Underbody of an amphibious toy on two screws. It carries the steering gear and both screw arms. Datum: floor under the middle; x right, y forward, z up; mm.
- Axles: lines in y=0 from (±104, z 40), rising 35° inward. Each takes a Ø20 bush, shouldered 85 up its line. Lugs 7 wide, 13–23 below that line and 80–84 up it, stop at ±22°, under 220 N.
- Gear frame: underside z 84; screws (±19,−14.5), (±20,39). Its worm turns on a loose Ø5 pin at x 0, z 79.1, from y −21.6 to 33.4; the hull keeps that pin in.
- Upper shell: seam z 108, climbing from y −37 to z 120 at −56; screws (±29,−72), (±40,−120), (±26,−127), (±41.3,−10.5), (±38,39); pegs (±46,−69).
- Head: z 108; screws (0,165), (±45,106).
- Keels: screws (0,−117,105), (0,−52,78), (0,122,86), (0,104,86).
- Drain plug: bought blind rubber grommet for an 8 mm hole in a 1.5 mm panel; flanges Ø12.
- Limit switches: z 105.6; screws ±(25.15,12.3), ±(31.65,12.3).
- Wing tongues: inner faces x ±35.9, y −100, z 135–142; block inward bending.
- Splash-tight gear bay, drainable; nose and tail may flood.
- 100,000 yearly; sand, salt water.

One ABS moulding with 1.6 mm walls holds every seat in register, and the volume pays for its mould. The gear bay's sides lie square to the axles, 85 mm up their lines, so each bush flange seats flat. Those sides slope, so the two mould halves can form the Ø20 holes between them, without slides.

Two hollow blisters under each axle stop the lugs at ±22°. A bulkhead at y 83 shuts the bay off from the nose. A coaming at y −30, up to z 117, does the same toward the tail. Along gear bay and tail a lip 1.1 mm thick rises 1.5 mm into the upper shell. It stops splashes, not immersion.

Nose and keel well have 3 mm drains. The bay has an 8 mm hole for a removable plug. Screw posts stand in the floor, with counterbores from below for the shell's tail screws and the head. Two thin upright plates at y −100 stand just inside the wing's tongues, so these cannot spring free.

The part in FreeCAD (millimetres):

```python
"""Lower hull."""

import FreeCAD as App
import Part
from FreeCAD import Vector
from math import cos, radians, sin, tan

WALL = 2
HULL_WALL = 1.6
DRAFT = 0.7
LIP_T, LIP_H, DRAIN_D = 1.1, 1.5, 3
PILOT, CLEAR, BOSS, SUNK, TUBE = 2.15, 2.9, 5.2, 5.6, 8.4  # for tapping screws 2.6: pilot, clearance, boss, counterbore and its tube
TRACK, AXIS_Z, SLOPE, TILT = 104, 40, 35, 20
COS, SIN = cos(radians(SLOPE)), sin(radians(SLOPE))
APEX_U = TRACK / COS
APEX_Z = AXIS_Z + APEX_U * SIN
WORM_M = 1.25
WORM_R = 7.6
SECTOR_TEETH = 32


def polar(r, angle):
    return r * cos(radians(angle)), r * sin(radians(angle))


HULL_U = 85
BUSH_D = 20
CAM_R = 14.5
CAM_D = 4
STOP_ANGLE = TILT + 2
LUG_HALF = 3.5
STOP_U, STOP_X, STOP_Y, STOP_REACH = 81, 28, 19, 24
SECTOR_R = WORM_M * SECTOR_TEETH / 2
WORM_Z = APEX_Z - (SECTOR_R + WORM_R) / COS
FRAME_Z = 86
WORM_PIN_Y = -21.6
WORM_PIN_L = 55
FRAME_SCREWS = ((19, -14.5), (20, 39))
LIMIT_X, LIMIT_Z, LIMIT_HOLES = 28.4, 105.6, 6.5
LIMIT_Y = CAM_R * sin(radians(TILT)) + CAM_D / 2 + 5.3  # at the end of travel the plunger is 0.6 in
RIM_Z, TAIL_RIM_Z, TRAY_Z, LEDGE_Z, BAY_Z, SCOOP_Z, WELL_Z = 108, 120, 105, 114, 61, 86, 78
RIM_LINE = [(260, RIM_Z), (-37, RIM_Z), (-56, TAIL_RIM_Z), (-220, TAIL_RIM_Z)]
SIDE_X, BAY_X = (TRACK - (HULL_U - (z - AXIS_Z) * SIN) / COS for z in (RIM_Z, BAY_Z))
SCOOP_RIM = [(8, 177, 3), (21, 149, 50), (61, 119, 20), (52, 84, 50), (31, 63, 3)]
SCOOP_KNEE = [(7, 171, 3), (18, 146, 45), (55, 117, 18), (47, 86, 45), (28, 67, 3)]
SCOOP_FLOOR = [(5, 156, 2), (13, 138, 30), (33, 114, 12), (29, 92, 30), (18, 76, 2)]
SCOOP = [(RIM_Z + 0.3, SCOOP_RIM), (89, SCOOP_KNEE), (SCOOP_Z, SCOOP_FLOOR)]
BAY_RIM = [(22, 82, 4), (42.5, 47, 50), (SIDE_X, 25, 50), (SIDE_X, -12, 4), (37, -22.2, 4), (22, -28, 4)]
BAY_FLOOR = [(8, 62, 3), (13, 50, 20), (BAY_X, 34, 20), (BAY_X, -17, 3), (12.4, -21, 3), (7, -23, 3)]
PODS = [(55, -59, 6), (54, -98, 120), (47, -127, 6), (23, -137, 3)]
TAIL_NOTCH = (17, -133, 3)
TAIL_PLAN = [(38, -8, 0), (38, -37, 4), *PODS, TAIL_NOTCH]
TRAY = [(60, 0, 0), (60, -42, 0), (34.5, -57, 4), (34.5, -88, 40), (27, -114, 40), (15, -128, 4)]
WELL_RIM = [(20, -34, 4), (20, -64, 60), (15, -90, 60), (7.5, -110, 4)]
WELL_FLOOR = [(7, -41, 3), (7, -62, 20), (6, -80, 20), (4, -96, 3)]
WELL_RIB_Y, CLIP_AT = -43, (29, -59)
TAIL_KEEL_SCREWS, CHIN_KEEL_SCREWS = ((-117, TRAY_Z), (-52, WELL_Z)), ((122, SCOOP_Z), (104, SCOOP_Z))
HEAD_SCREWS, TAIL_SCREWS, TAIL_PEG = ((0, 165), (45, 106), (-45, 106)), ((29, -72), (40, -120), (26, -127)), (46, -69)
SILL_SCREWS = ((41.3, -10.5), (38, 39))
SCREW_SEAT = 2.5
SILL = [(33.8, 61.9, 3), *BAY_RIM[1:5], (22, -28, 4)]
BAY_LIP, BAY_LIP_IN, BAY_LIP_Y, TAIL_LIP_Y = [(29.1, 70, 0), *SILL[1:4], (38, -21.3, 2), (38, -36, 0)], 1.5, (-30.3, 59), (-140, -58)
BULKHEAD_Y = 83
COAMING_Y = -30
COAMING_Z = 117
SCOOP_DRAIN_Y = 86.5
WELL_DRAIN_Y = -58
BAY_DRAIN_Y = -12
WING_X = 37
WING_Z = 142
WING_TONGUE = (-107, -93)
WING_LOCK_Y = sum(WING_TONGUE) / 2
DRAIN_HOLE = 8  # hole in the panel


def both(half):
    """A closed outline from its right half."""
    return [*half[::-1], *[(-p[0], *p[1:]) for p in half if p[0]]]


def mirrored(spots):
    return [(s * x, y) for x, y in spots for s in (1, -1)]


def rectangle(x0, x1, y0, y1, r=0):
    return [(x0, y0, r), (x1, y0, r), (x1, y1, r), (x0, y1, r)]


def unit(v):
    return v * (1 / v.Length)


def corners(points):
    """For each corner of an outline: its place, the ways to its neighbours, its inward mitre, its radius and whether it is convex."""
    spots = [Vector(p[0], p[1], 0) for p in points]
    hand = 1 if sum(a.cross(b).z for a, b in zip(spots, spots[1:] + spots[:1])) > 0 else -1
    for k, p in enumerate(points):
        back, on = spots[k - 1] - spots[k], spots[(k + 1) % len(spots)] - spots[k]
        n1, n2 = (unit(Vector(-v.y, v.x, 0)) * hand for v in (back * -1, on))
        yield spots[k], back, on, (n1 + n2) * (1 / (1 + n1.dot(n2))), p[2] if len(p) > 2 else 0, on.cross(back).z * hand > 0


def inset(points, depth):
    return [((at + mitre * depth).x, (at + mitre * depth).y, r and max(r - depth * (1 if convex else -1), 0.4)) for at, _, _, mitre, r, convex in corners(points)]


def ring(points, z):
    """The outline as a wire at height z, its corners rounded."""
    lift = Vector(0, 0, z)
    bends = []
    for at, back, on, _, r, _ in corners(points):
        if r:
            half = back.getAngle(on) / 2
            reach = min(r / tan(half), 0.48 * back.Length, 0.48 * on.Length)
            a, b = (at + unit(v) * reach for v in (back, on))
            middle = at + unit(a + b - at * 2) * (reach * (1 - sin(half)) / cos(half))
            bends.append((a + lift, Part.Arc(a + lift, middle + lift, b + lift).toShape(), b + lift))
        else:
            bends.append((at + lift, None, at + lift))
    edges = []
    for (_, bend, end), (start, _, _) in zip(bends, bends[1:] + bends[:1]):
        if bend:
            edges.append(bend)
        edges.append(Part.LineSegment(end, start).toShape())
    return Part.Wire(edges)


def taper(points, z0, z1, draft=DRAFT):
    """The outline at z0, carried to z1 and drawn in by the draft (out, if that is negative)."""
    if not draft:
        return Part.Face(ring(points, z0)).extrude(Vector(0, 0, z1 - z0))
    return Part.makeLoft([ring(points, z0), ring(inset(points, abs(z1 - z0) * tan(radians(draft))), z1)], True, True)


def pin(at, z0, z1, d, draft=0):
    """A round of diameter d at z0 that grows by the draft toward z1."""
    base, way, high = Vector(*at, z0), Vector(0, 0, 1 if z1 > z0 else -1), abs(z1 - z0)
    if draft:
        return Part.makeCone(d / 2, d / 2 + high * tan(radians(draft)), high, base, way)
    return Part.makeCylinder(d / 2, high, base, way)


def seat(at, z0, z1, d, draft=0):
    """A hole with its lead-in at z0."""
    way = 1 if z1 > z0 else -1
    profile = [(0, z0), (d / 2 + 0.3, z0), (d / 2, z0 + 0.4 * way), (d / 2 - abs(z1 - z0) * tan(radians(draft)), z1), (0, z1)]
    points = [Vector(at[0] + r, at[1], z) for r, z in profile]
    return Part.Face(Part.makePolygon(points + points[:1])).revolve(Vector(*at, 0), Vector(0, 0, 1), 360)


def pilot(at, z0, z1, d=PILOT):
    """The hole in which a tapping screw forms its thread."""
    return seat(at, z0, z1, d, 0.55)


def over(line, z, half=150):
    """All that lies between a line (y, z) and the level z."""
    points = [Vector(-half, y, h) for y, h in [*line, (line[-1][0], z), (line[0][0], z)]]
    return Part.Face(Part.makePolygon(points + points[:1])).extrude(Vector(2 * half, 0, 0))


def between(a, b, z):
    """The half outline at height z on the straight way from one level to another."""
    return [tuple(u + (v - u) * (z - a[0]) / (b[0] - a[0]) for u, v in zip(p, q)) for p, q in zip(a[1], b[1])]


def dome(levels, wall=0.0):
    """A bowl from its open rim, past a knee, to its flat end, each (z, half outline); with wall, the room inside it."""
    way = 1 if levels[2][0] > levels[0][0] else -1
    shifts = ((1, -0.3), (0.9, -0.85), (0.4, -1))
    cages = [(z + way * wall * lower, inset(both(half), wall * inward)) for (z, half), (inward, lower) in zip(levels, shifts)]
    rings = []
    for k in range(7):
        t = k / 6
        blend = lambda values: sum(share * v for share, v in zip(((1 - t) ** 2, 2 * t * (1 - t), t * t), values))
        rings.append(ring([tuple(map(blend, zip(*same))) for same in zip(*(c[1] for c in cages))], blend([c[0] for c in cages])))
    return Part.makeLoft(rings, True, False, False, 8)


def axle_plane(side):
    """Z runs up the axle of that side, X upward and outward."""
    turn = App.Rotation(Vector(side * SIN, 0, COS), Vector(0, side, 0), Vector(-side * COS, 0, SIN), "ZXY")
    return App.Placement(Vector(side * TRACK, 0, AXIS_Z), turn).toMatrix()


def trough(rim, floor, z_rim, z_floor, wall, inward):
    """A trough with straight sides from a little above its rim down to its floor; with wall, the room inside it."""
    outline = lambda z: inset(both(between((z_rim, rim), (z_floor, floor), z)), wall * inward)
    return Part.makeLoft([ring(outline(z), z) for z in (z_floor + wall, z_rim + 0.5 + wall / 2)], True, True)


def stop_pads(wall=0.0):
    """Two blisters under each axle, which its lug meets; with wall, their hollows"""
    flank = [Vector(*polar(LUG_HALF, 90 - STOP_ANGLE), 0) + Vector(*polar(r, 180 - STOP_ANGLE), 0) for r in (3, STOP_REACH)]
    outline = [*[(p.x, p.y) for p in flank], *[(p.x, 2 * STOP_Y) for p in flank[::-1]]]
    plan = taper(inset(rectangle(0, STOP_X, -STOP_Y, STOP_Y, 1.5), wall), 92, BAY_Z, DRAFT)
    pad = taper(inset(outline, wall), STOP_U + wall, HULL_U + 6 + wall, 0).transformed(axle_plane(1)).common(plan).Solids[0]
    return [copy for half in (pad, pad.mirror(Vector(0, 0, 0), Vector(0, 1, 0))) for copy in (half, half.mirror(Vector(0, 0, 0), Vector(1, 0, 0)))]


def hull_skin(wall=0.0):
    """Head scoop, tilt bay, tail tray and keel well; with wall, the room inside them."""
    scoop = dome(SCOOP, wall)
    bay = trough(BAY_RIM, BAY_FLOOR, RIM_Z, BAY_Z, wall, 1 / COS)
    well = trough(WELL_RIM, WELL_FLOOR, TRAY_Z + 1, WELL_Z, wall, 1.05)
    plan = taper(inset(both(TAIL_PLAN), wall - 0.4), 124, 100, 2)
    tray = taper(inset(both(TRAY), wall), TRAY_Z + wall, 126, -5).fuse(taper(rectangle(-70, 70, -150, -30), LEDGE_Z + wall, 128, 0))
    return scoop.fuse([bay, well, plan.common(tray).Solids[0], *stop_pads(wall)]).removeSplitter()


def hull_counterbores():
    """The screws' pockets in the underside."""
    spots = [(at, RIM_Z) for at in HEAD_SCREWS] + [(at, TAIL_RIM_Z) for at in mirrored(TAIL_SCREWS)]
    return [pin(at, z - SCREW_SEAT, 80, SUNK, DRAFT) for at, z in spots]


def lip(half, depth, root, tip, stretch, thick=LIP_T):
    """A wall from z = root to z = tip that follows a stretch of an outline, depth inside it."""
    wall = taper(inset(both(half), depth), root, tip, 0.6).cut(taper(inset(both(half), depth + thick), root, tip, -0.6))
    return wall.common(taper(rectangle(-70, 70, *stretch), root, tip, 0.6))


LIMIT_SCREWS = [(s * (LIMIT_X + k * LIMIT_HOLES / 2), s * LIMIT_Y) for s in (1, -1) for k in (1, -1)]
HULL_DRAINS = [(SCOOP_DRAIN_Y, SCOOP_Z, DRAIN_D), (WELL_DRAIN_Y, WELL_Z, DRAIN_D), (BAY_DRAIN_Y, BAY_Z, DRAIN_HOLE)]

posts = [pin(at, RIM_Z, 80, TUBE, DRAFT) for at in HEAD_SCREWS]
posts += [pin(at, TAIL_RIM_Z, 100, TUBE, DRAFT) for at in mirrored([*TAIL_SCREWS, TAIL_PEG])]
posts += [pin(at, RIM_Z, 80, BOSS + 0.6, DRAFT) for at in mirrored(SILL_SCREWS)]
posts += [pin(at, FRAME_Z - WALL, 58, BOSS, DRAFT) for at in mirrored(FRAME_SCREWS)]
posts += [pin(at, LIMIT_Z, 70, 3.6, DRAFT) for at in LIMIT_SCREWS]
ribs = [taper(rectangle(-20, 20, WELL_RIB_Y - 0.6, WELL_RIB_Y + 0.6), WELL_Z + 16, WELL_Z, -0.6)]
ribs += [taper(rectangle(x - 0.7, x + 0.7, y - 8, y + 8), TRAY_Z + 1, LEDGE_Z - 1, 1) for x, y in mirrored(TAIL_SCREWS[:1])]
ribs += [taper(rectangle(x - 3.6, x + 3.6, y - 2, y + 2), TRAY_Z + 1, TRAY_Z + 4.5, 0).cut(taper(rectangle(x - 2.5, x + 2.5, y - 0.9, y + 0.9), TRAY_Z, TRAY_Z + 5, 0)) for x, y in mirrored([CLIP_AT])]
ribs += [taper(rectangle(-0.7, 0.7, WORM_PIN_Y + WORM_PIN_L + 0.5, 44), WORM_Z + 2.5, BAY_Z + 1, -0.6)]  # keeps the worm's pin in
ribs += [taper(rectangle(-60, 60, BULKHEAD_Y - 0.5, BULKHEAD_Y + 0.5), RIM_Z + 1, SCOOP_Z, -0.55)]
ribs += [lip(BAY_LIP, 0.6, RIM_Z - 5, RIM_Z + 1, (COAMING_Y, BAY_LIP_Y[1] + 0.5), BAY_LIP_IN + LIP_T - 0.4)]  # carries the lip
lips = [lip(BAY_LIP, BAY_LIP_IN, RIM_Z - 0.5, RIM_Z + LIP_H, BAY_LIP_Y), lip(TAIL_PLAN, 1.7, LEDGE_Z + 1, TAIL_RIM_Z + LIP_H, TAIL_LIP_Y), lip(TAIL_PLAN, 0.9, LEDGE_Z + 1, TAIL_RIM_Z, TAIL_LIP_Y)]
coaming = [taper(rectangle(-x, x, COAMING_Y - t, COAMING_Y + t), TRAY_Z + 1, z, 0.6) for x, t, z in ((35.4, 0.6, COAMING_Z), (37.2, 0.5, RIM_Z))]
holes = [pin(at, 122, 100, CLEAR) for at in [*HEAD_SCREWS, *mirrored(TAIL_SCREWS)]]
holes += [pin(at, LEDGE_Z + HULL_WALL + 0.5, TAIL_RIM_Z + 1, BOSS + 0.25, DRAFT) for at in mirrored([TAIL_PEG])]  # sockets for the upper shell's pegs
holes += [pilot(at, RIM_Z, RIM_Z - 6.1) for at in mirrored(SILL_SCREWS)]
holes += [pilot(at, FRAME_Z - WALL, FRAME_Z - 11) for at in mirrored(FRAME_SCREWS)]
holes += [pilot(at, LIMIT_Z, LIMIT_Z - 7, 1.4) for at in LIMIT_SCREWS]
holes += [pin((0, y), z - 1, z + WALL + 1, CLEAR) for y, z in TAIL_KEEL_SCREWS + CHIN_KEEL_SCREWS]
holes += [pin((0, y), z - 1, z + WALL, d) for y, z, d in HULL_DRAINS]
holes += [pin((0, 0), HULL_U - 1, HULL_U + WALL + 1, BUSH_D).transformed(axle_plane(s)) for s in (1, -1)]
locks_room = hull_skin(HULL_WALL / 2).fuse(taper(rectangle(-40, 40, -110, -90), TAIL_RIM_Z, WING_Z, 0))
locks = [taper(rectangle(*sorted((s * 25, s * (WING_X - 1.15))), WING_LOCK_Y - 0.6, WING_LOCK_Y + 0.6), WING_Z - 3.5, TRAY_Z, -0.6).common(locks_room) for s in (1, -1)]  # lock the wing's barbs

hull = hull_skin().cut(hull_skin(HULL_WALL).cut(posts + ribs))
hull = hull.cut(over(RIM_LINE, 200))
hull = hull.fuse(lips + coaming).removeSplitter()
hull = hull.fuse(locks).removeSplitter()
hull = hull.cut(holes + hull_counterbores())

result = hull
Part.show(result)
```
